- Hangs the spray pump under the tank floor of a drone.
- Datum: centre of the pump's top pad; z up, y aft, x toward the aircraft's left.
- Pump pad: 60 × 46 mm, four M6 threads at (±20, ±14).
- Floor underside at z 98: M5 nuts at x 0 and −22, y −100.
- Floor's rear rim, a vertical face at y 56: M5 nuts at x ±18, z 84, screwed from behind.
- Overflow hose, 48 mm across: hangs upright behind the rim, its centre at x −20, y 98; its clip comes off with one screw.
- Hung mass with fittings and liquid: 5.5 kg, so 160 N at a 3 g landing; motor vibration at 5,000 rpm.
- Chemical drips, daily washing; the pump is earthed through this part.
- The pump must come off from below. 10 a year.

An L-shaped bracket from the floor alone would carry the pump on a 58 mm lever: 160 × 58 / 96 mm³ = 97 MPa at the bend in a hard landing, with the vibration on top. A stirrup held at both ends halves the load on that lever: 80 × 58 / 96 mm³ = 48 MPa at most in the foot.

It is one strip of 3 mm 5052-H32, 64 mm wide, laser cut and bent. The foot lies on the pump's pad. The front web rises 60 mm ahead of the pump's centre and turns forward into a 48 mm flange under the floor. The rear web rises against the outside of the floor's rim, where its screws can be reached from behind. The overflow hose hangs 15 mm behind the web at the inboard screw, too close for a key, so it is unclipped and pushed aside first.

One bend needs a gooseneck punch, to clear metal that is already bent. Holes are 6.6 mm for the pump and 5.5 mm for the floor. Powder coat keeps the chemicals off; the contact faces stay bare for the earth path.

The part in build123d (millimetres):

```python
"""Pump hanger, in the aircraft's x and y: the centre of the pump's top pad lies at x 135, y 240, z 0."""

import math
from typing import NamedTuple
from build123d import *

CUT = Mode.SUBTRACT
SIDES = (1, -1)
UP = (0, 0, 1)


def grid(xs, ys):
    return [(x, y) for x in xs for y in ys]


def pm(*values):
    return [s * v for v in values for s in SIDES]


CLEAR = {3: 3.4, 4: 4.5, 5: 5.5, 6: 6.6, 8: 9}
HOOP_Z = 655
SADDLE = (30, 76, 25)
DECK_T = 3
CAGE_REAR = 296
FLOOR_Z = HOOP_Z + SADDLE[2]
PUMP_Y = 240
PUMP_Z = 520
PUMP_FOOT = 62
PUMP_SCREWS, HANGER_X, HANGER_W, HANGER_Y = grid(pm(20), pm(14)), 135, 64, 180
CROSS_PAD_Y, HANGER_REAR_Z = HANGER_Y - 40, 666
HANGER_SCREWS, HANGER_REAR_SCREWS = grid((HANGER_X - 22, HANGER_X), (CROSS_PAD_Y,)), [HANGER_X + x for x in pm(18)]


def figure(spec):
    """A circle (x, y, d), a rounded rectangle (x, y, w, h, r), or a list of corners (x, y) and (x, y, radius)."""
    with BuildSketch() as s:
        if isinstance(spec, list):
            area = sum(a[0] * b[1] - a[1] * b[0] for a, b in zip(spec, spec[1:] + spec[:1]))
            Polygon(*[p[:2] for p in (spec if area > 0 else spec[::-1])], align=None)
            for p in spec:
                if len(p) > 2:
                    fillet(s.vertices().sort_by_distance(p[:2])[0], p[2])
        else:
            with Locations(spec[:2]):
                Circle(spec[2] / 2) if len(spec) == 3 else RectangleRounded(*spec[2:])
    return s.sketch


def sketch(outline, cuts=(), plane=Plane.XY):
    with BuildSketch(plane) as s:
        add(figure(outline))
        if cuts:
            add([figure(c) for c in cuts], mode=CUT)
    return s.sketch


def z_of(place):
    return Plane(place).z_dir


class Flange(NamedTuple):
    """Its bend starts at (x, y) and leaves toward heading (0 is +y); a positive angle folds up. Its cuts lie across it and out from the bend's end."""

    x: float
    y: float
    heading: float
    width: float
    angle: float
    length: float
    cuts: list = []
    flanges: list = []

    def start(self):
        return Pos(self.x, self.y) * Rot(0, 0, self.heading)

    def axis_z(self, t):
        return 2 * t if self.angle > 0 else -t

    def end(self, t):
        return self.start() * Pos(0, 0, self.axis_z(t)) * Rot(self.angle, 0, 0) * Pos(0, 0, -self.axis_z(t))

    @property
    def outline(self):
        corner = () if self.flanges else (4,)
        return [(-self.width / 2, 0), (self.width / 2, 0), (self.width / 2, self.length, *corner), (-self.width / 2, self.length, *corner)]


class Sheet(NamedTuple):
    t: float
    outline: object
    cuts: list = []
    flanges: list = []


def fold(flanges, t, on=Location()):
    for f in flanges:
        start, end = Plane(on * f.start()), on * f.end(t)
        section = sketch([(-f.width / 2, 0), (f.width / 2, 0), (f.width / 2, t), (-f.width / 2, t)], plane=Plane(start.origin, start.x_dir, -start.y_dir))
        revolve(section, Axis(start.origin + start.z_dir * f.axis_z(t), start.x_dir * math.copysign(1, f.angle)), abs(f.angle))
        extrude(sketch(f.outline, f.cuts, Plane(end)), t, dir=z_of(end))
        fold(f.flanges, t, end)


def rectangle(xs, ys):
    return [(xs[0], ys[0]), (xs[1], ys[0]), (xs[1], ys[1]), (xs[0], ys[1])]


HANGER_DROP = FLOOR_Z - PUMP_Z - PUMP_FOOT
PUMP_HANGER = Sheet(  # a stirrup: the foot on the pump, a front web with a flange under the floor, and a rear web on the floor's rim
    DECK_T,
    rectangle([HANGER_X + x for x in pm(HANGER_W / 2)], (HANGER_Y + 2 * DECK_T, CAGE_REAR - DECK_T)),
    [(HANGER_X + u, PUMP_Y + v, CLEAR[6]) for u, v in PUMP_SCREWS],
    [Flange(HANGER_X, HANGER_Y + 2 * DECK_T, 180, HANGER_W, 90, HANGER_DROP - 4 * DECK_T, [],
            [Flange(0, HANGER_DROP - 4 * DECK_T, 0, HANGER_W, -90, 48, [(HANGER_X - x, HANGER_Y - DECK_T - y, CLEAR[5]) for x, y in HANGER_SCREWS])]),
     Flange(HANGER_X, CAGE_REAR - DECK_T, 0, HANGER_W, 90, HANGER_DROP - 10, [(x - HANGER_X, HANGER_REAR_Z - PUMP_Z - PUMP_FOOT - 2 * DECK_T, CLEAR[5]) for x in HANGER_REAR_SCREWS])],
)
sheet = PUMP_HANGER

with BuildPart() as piece:
    extrude(sketch(sheet.outline, sheet.cuts), sheet.t, dir=UP)
    fold(sheet.flanges, sheet.t)

result = piece.part
```
